A farm robot's electronics are cooled by air drawn through a window in an upright steel bulkhead. We need the piece that holds a filter mat over that window and carries the fan. Measure from the window's centre.

- Window: 80 wide, 36 high.
- Fixing: two tapped M4 holes in the bulkhead, 53 to either side, level with the centre.
- Mat: loose foam, 88 wide, 72 high, 6 thick. It must lie against the bulkhead and pull out upwards by hand, without tools.
- Fan: 50 x 50 x 15, its axis 17 above the centre, held by four M4 x 20 screws on a 40 mm square. It blows away from the bulkhead, and must draw through as much of the mat as possible.
- Room: 37 deep with the fan, 25 below the centre, 65 above, under a lid that lifts off by hand.
- Damp air, 0 to 40 °C. 50 a year.

Slot, air chamber, screw bosses and ears in one piece suggest a moulding, but 50 a year won't pay for a mould. Sintered PA12 gives the same shape without one, and damp doesn't harm it.

The box is 92 wide, 66 high and 15 deep; with the fan that makes 30 of the 37 mm. Against the bulkhead lies a slot 88 wide and 6 deep, open at the top. The 72 mm mat stands on its 2 mm floor and sticks out 8 mm above the box, enough to grip.

If the mat lay against the fan, air would pass only in front of the blades. A chamber 5 mm deep lets it come through almost the whole window. Ledges of 3 mm at the sides and bottom hold the mat's edges, and the four 9 mm fan bosses back its middle.

The front wall is 4 mm thick, with a 46 mm opening. The bosses take heat-set M4 inserts, since threads in nylon wear. Two 4 mm ears carry the bulkhead screws.

The model, in build123d:

```python
"""Filter box. The window's centre, on the bulkhead's face, lies at (457, -28, 286); z is up, and the fan lies toward -x."""

from build123d import *

CLEAR = {2: 2.4, 2.5: 2.9, 3: 3.4, 4: 4.5, 5: 5.5, 6: 6.6}  # ISO 273 medium
INSERTS = {3: (4, 4, 8), 4: (5, 8, 9)}  # heat-set inserts: diameter, length, depth of the hole
FILTER_MAT = (92, 28, 6)
FAN_Y = -28
FAN_Z = 303
FAN_T = 15
FAN_PITCH = 40
FAN_OPENING = 46
AIR_WINDOW_Z = (268, 304)
INLET_MAT = (88, 72)
FILTER_Z, FILTER_DEEP, FILTER_WALL, FILTER_FRONT, FILTER_LEDGE, FILTER_EAR, FILTER_BOSS = (264, 330), 15, 2, 4, 3, 14, 9
BULKHEAD_X = 457


def seats(way, points):
    """A place at each point, with its z along way: the side from which a screw comes."""
    return [Location(Plane(point, z_dir=way)) for point in points]


def within(frame, places):
    return [frame * place for place in places]


def sunk(places, depth):
    return [place * Pos(0, 0, -depth) for place in places]


def corners(x, y):
    return [(-x, -y), (x, -y), (x, y), (-x, y)]


def level(points, z, way=1):
    return seats((0, 0, way), [(x, y, z) for x, y in points])


def frame(origin, x_dir, z_dir):
    return Location(Plane(origin, x_dir, z_dir))


RIGHT = (0, 1, 0)
FRONT = (-1, 0, 0)
FAN = frame((BULKHEAD_X - FILTER_DEEP, FAN_Y, FAN_Z), RIGHT, FRONT)
FAN_SCREWS = level(corners(FAN_PITCH / 2, FAN_PITCH / 2), FAN_T)
FILTER_HALF = INLET_MAT[0] / 2 + FILTER_WALL
FILTER_SCREWS = seats(FRONT, [(BULKHEAD_X - FILTER_FRONT, FAN_Y + side * (FILTER_HALF + FILTER_EAR / 2), sum(AIR_WINDOW_Z) / 2) for side in (-1, 1)])
UNDER_TOP = (Align.CENTER, Align.CENTER, Align.MAX)


def outline(plane, points):
    """A sketch through the points; a third number rounds that corner."""
    with BuildSketch(plane) as sketch:
        Polygon(*[point[:2] for point in points], align=None)
        for x, y, radius in (point for point in points if len(point) > 2):
            fillet(sketch.vertices().sort_by_distance((x, y, 0))[0], radius)
    return sketch.sketch


def box(x0, x1, y0, y1, radius=0):
    return [(x, y, radius) if radius else (x, y) for x, y in ((x0, y0), (x1, y0), (x1, y1), (x0, y1))]


def plate(plane, points, thick, mode=Mode.ADD):
    extrude(outline(plane, points), thick, dir=plane.z_dir, mode=mode)


def holes(places, d, depth):
    """A hole down from each place."""
    with Locations(*places):
        Cylinder(d / 2, depth, align=UNDER_TOP, mode=Mode.SUBTRACT)


def insert_holes(places, d):
    holes(places, INSERTS[d][0], INSERTS[d][2])


def block(x0, x1, y0, y1, z0, z1, radius=0, mode=Mode.ADD):
    plate(Plane.XY.offset(z0), box(x0, x1, y0, y1, radius), z1 - z0, mode)


front, mat, (low, high), slot = BULKHEAD_X - FILTER_DEEP, BULKHEAD_X - FILTER_MAT[2], FILTER_Z, INLET_MAT[0] / 2
inserts, ear_z, reach = sunk(within(FAN, FAN_SCREWS), FAN_T), FILTER_SCREWS[0].position.Z, FILTER_HALF + FILTER_EAR
with BuildPart() as case:
    plate(Plane.YZ.offset(front), box(FAN_Y - FILTER_HALF, FAN_Y + FILTER_HALF, low, high, FILTER_WALL), FILTER_DEEP)
    plate(Plane.YZ.offset(BULKHEAD_X - FILTER_FRONT), box(FAN_Y - reach, FAN_Y + reach, ear_z - FILTER_EAR / 2, ear_z + FILTER_EAR / 2, 3), FILTER_FRONT)
    block(mat, BULKHEAD_X, FAN_Y - slot, FAN_Y + slot, low + FILTER_WALL, high, mode=Mode.SUBTRACT)
    block(front + FILTER_FRONT, mat, FAN_Y - slot + FILTER_LEDGE, FAN_Y + slot - FILTER_LEDGE, low + FILTER_WALL + FILTER_LEDGE, high - FILTER_WALL, mode=Mode.SUBTRACT)
    with Locations(*inserts):  # the bosses also back the mat
        Cylinder(FILTER_BOSS / 2, mat - front, align=UNDER_TOP)
    holes([FAN], FAN_OPENING, FILTER_FRONT)
    insert_holes(inserts, 4)
    holes(FILTER_SCREWS, CLEAR[4], FILTER_FRONT)

result = case.part
```
